Design the moving table of a belt axis for 15 kg and 318 N of peak pull; 400 a year. Heights are from the bed, x along the travel from the table's middle. It straddles a beam 45 mm wide up to 21 mm and 35 mm wide up to 33 mm. The rollers run on two 6 mm guide shafts set into the beam's sides at y = ±16.5 mm, 28.5 mm high, which make it 39 mm wide there. Four rollers, 17 mm across and 8 mm wide, stand at (±21.5, ±27) mm, centred 28.5 mm high, on 5 mm pins with 1.5 mm shims; each sees up to 165 N axially. On one side the pins pass through 9 mm eccentric bushes, which must be turned and locked with the table in place. Two belt holders, 40.6 x 8 mm in section with undersides at 34 mm, need 2.5 mm of adjustment by M3 screws at 37.6 mm, and M4 locking. Tooling takes four M5 at 68 x 60 mm and two 4 mm dowels at y = ±30 mm. Felt wiper caps screw to the ends and a sensor flag to one flank. The top may reach 55 mm.

Roller seats, dowels and load holes must agree with one another, so the table is milled from one 6061-T6 bar, 95 x 76 x 24 mm, with its top at 48 mm.

A channel 41 mm wide passes over the beam and guides the belt holders, leaving a 6 mm plate. A rib in its middle takes both M3 tension screws. Slots in the plate let the M4 locking screws follow the holders.

The rollers sit in nests 19.5 mm wide, cut straight across. This leaves only 1.3 mm of flank outside them, but 14 mm of metal above the fixed pins' rollers and 6 mm under the bushes' recesses. The two fixed pins get a 5 mm reamed seat with M5 beyond it, so the thread takes no bending. The bushes get 9 mm bores under 15 mm recesses, open from above, and set screws from the flank.

The top also has a second M5 pattern, four M4 holes, a shallow band and a label recess.

The part in build123d (millimetres):

```python
"""Carriage."""

from build123d import *

TAP_DRILL = {3: 2.5, 4: 3.3, 5: 4.2}
CLEARANCE = {3: 3.4, 4: 4.5, 5: 5.5}
DRILL_PAST = 1.3  # drilled beyond a thread's end
GUIDE_D, GUIDE_Y, GUIDE_Z = 6, 16.5, 28.5
CARRIAGE_L, CARRIAGE_W, CARRIAGE_Z, CARRIAGE_TOP, CARRIAGE_CHAMFER = 95, 76, 24, 48, 2.5
CHANNEL_W, CHANNEL_Z = 41, 42
RIB_L, RIB_W, RIB_Z = 22, 20, 34.6  # takes the tension screws
BAND_W, BAND_DEPTH = 16, 0.5
LABEL_L, LABEL_W, LABEL_R, LABEL_DEPTH = 24, 8, 3, 1
LOAD_HOLES = [(sx * x, sy * y) for x, y in ((34, 30), (10, 27)) for sx in (-1, 1) for sy in (-1, 1)]  # M5
LOAD_THREAD = 10
SMALL_HOLES = [(sx * 20, sy * 12.5) for sx in (-1, 1) for sy in (-1, 1)]  # M4, for screws that go in 5.5 at most
DOWEL_HOLES, DOWEL_D, DOWEL_DEPTH = [(0, -30), (0, 30)], 4, 8
FLANK_HOLE_ZS, FLANK_THREAD = (27, 33), 7
FLAG_HOLE_XS, FLAG_HOLE_Z = (-36, 36), 28  # in the far flank
LOCK_Y = 16
SLOT_X = 33.5
SLOT_TRAVEL = 6
SLOT_SINK_W = 8
SLOT_SINK_DEPTH = 4.3
ROLLER_RUN_D = 15
ROLLER_W = 8
PRELOAD = 0.01  # about 100 N a roller: the eccentrics are turned until the play is gone and a finger can still stop a roller
ROLLER_X, ROLLER_Y, ROLLER_Z = 21.5, GUIDE_Y + (GUIDE_D + ROLLER_RUN_D) / 2 - PRELOAD, GUIDE_Z - ROLLER_W / 2
SHIM_T = 1.5
NEST_D, NEST_Z = 19.5, ROLLER_Z + ROLLER_W + SHIM_T
BUSH_BORE = 9
RECESS_D, RECESS_Z = 15, 40
FIXED_PINS = [(side * ROLLER_X, -ROLLER_Y) for side in (-1, 1)]
BUSHES = [(side * ROLLER_X, ROLLER_Y) for side in (-1, 1)]
SET_SCREW_Z = (NEST_Z + RECESS_Z) / 2
TENSION_Z = 37.6
WIPER_SCREW = (13, 8.7)
WIPER_THREAD = 7
WIPER_PEG, WIPER_PEG_D, WIPER_PEG_L = (16.5, 0.5), 2.5, 2
ON_BASE = (Align.CENTER, Align.CENTER, Align.MIN)
HANGING = (Align.CENTER, Align.CENTER, Align.MAX)


def facing(point, way):
    """A place at point whose z looks along way."""
    return Plane(origin=point, z_dir=way).location


def thread_hole(size, depth):
    """A blind tapped hole below z = 0, with the tap drill's run-on."""
    with BuildPart() as hole:
        Cylinder(size / 2, depth, align=HANGING)
        Cylinder(TAP_DRILL[size] / 2, depth + DRILL_PAST, align=HANGING)
    return hole.part


def wiper_points(point):
    """Where a point of the wiper caps lies on either end of the carriage, as (y, z)."""
    return [(side * (GUIDE_Y + point[0]), GUIDE_Z + point[1]) for side in (-1, 1)]


load_thread, flank_thread, wiper_thread = thread_hole(5, LOAD_THREAD), thread_hole(3, FLANK_THREAD), thread_hole(3, WIPER_THREAD)
top = Plane.XY.offset(CARRIAGE_TOP)
with BuildPart() as carriage:
    with Locations((0, 0, CARRIAGE_Z)):
        Box(CARRIAGE_L, CARRIAGE_W, CARRIAGE_TOP - CARRIAGE_Z, align=ON_BASE)
    chamfer(carriage.edges().filter_by(Axis.X).group_by(Axis.Z)[-1], CARRIAGE_CHAMFER)
    # Underside: the channel over the beam, the rib in its middle, and the rollers' nests
    with Locations((0, 0, CHANNEL_Z)):
        Box(CARRIAGE_L, CHANNEL_W, CHANNEL_Z, align=HANGING, mode=Mode.SUBTRACT)
        Box(RIB_L, RIB_W, CHANNEL_Z - RIB_Z, align=HANGING)
    with BuildSketch(Plane.XY.offset(NEST_Z)):
        with Locations((-ROLLER_X, 0), (ROLLER_X, 0)):
            SlotCenterToCenter(2 * ROLLER_Y, NEST_D, rotation=90)
    extrude(amount=-NEST_Z, mode=Mode.SUBTRACT)
    # Top: relieved band, label recess, slots of the belt holders
    with BuildSketch(top):
        Rectangle(CARRIAGE_L, BAND_W)
    extrude(amount=-BAND_DEPTH, mode=Mode.SUBTRACT)
    with BuildSketch(top):
        RectangleRounded(LABEL_L, LABEL_W, LABEL_R)
    extrude(amount=-LABEL_DEPTH, mode=Mode.SUBTRACT)
    for width, depth in ((SLOT_SINK_W, SLOT_SINK_DEPTH), (CLEARANCE[4], CARRIAGE_TOP - CHANNEL_Z)):
        with BuildSketch(top):
            with GridLocations(2 * SLOT_X, 2 * LOCK_Y, 2, 2):
                SlotCenterToCenter(SLOT_TRAVEL, width)
        extrude(amount=-depth, mode=Mode.SUBTRACT)
    # Holes for the load, the roller pins and the eccentric bushes
    with Locations(top):
        with Locations(*LOAD_HOLES):
            add(load_thread, mode=Mode.SUBTRACT)
        with Locations(*SMALL_HOLES):
            Hole(4 / 2)
        with Locations(*DOWEL_HOLES):
            Hole(DOWEL_D / 2, DOWEL_DEPTH)
        with Locations(*FIXED_PINS):
            Hole(5 / 2)
        with Locations(*BUSHES):
            CounterBoreHole(BUSH_BORE / 2, RECESS_D / 2, CARRIAGE_TOP - RECESS_Z)
    # Flanks: flag and set screws. Ends: wiper caps and tension screws
    with Locations(*[facing((0, -CARRIAGE_W / 2, z), (0, -1, 0)) for z in FLANK_HOLE_ZS],
                   *[facing((x, CARRIAGE_W / 2, FLAG_HOLE_Z), (0, 1, 0)) for x in FLAG_HOLE_XS]):
        add(flank_thread, mode=Mode.SUBTRACT)
    with Locations(*[facing((x, y, SET_SCREW_Z), (0, 1, 0)) for x, y in BUSHES]):
        Cylinder(3 / 2, CARRIAGE_W / 2, align=ON_BASE, mode=Mode.SUBTRACT)
    for end in (-1, 1):
        with Locations(*[facing((end * CARRIAGE_L / 2, y, z), (end, 0, 0)) for y, z in wiper_points(WIPER_SCREW)]):
            add(wiper_thread, mode=Mode.SUBTRACT)
        with Locations(*[facing((end * CARRIAGE_L / 2, y, z), (end, 0, 0)) for y, z in wiper_points(WIPER_PEG)]):
            Hole(WIPER_PEG_D / 2, WIPER_PEG_L + 1)
    with Locations(facing((0, 0, TENSION_Z), (1, 0, 0))):
        Cylinder(3 / 2, RIB_L, mode=Mode.SUBTRACT)

result = carriage.part
```
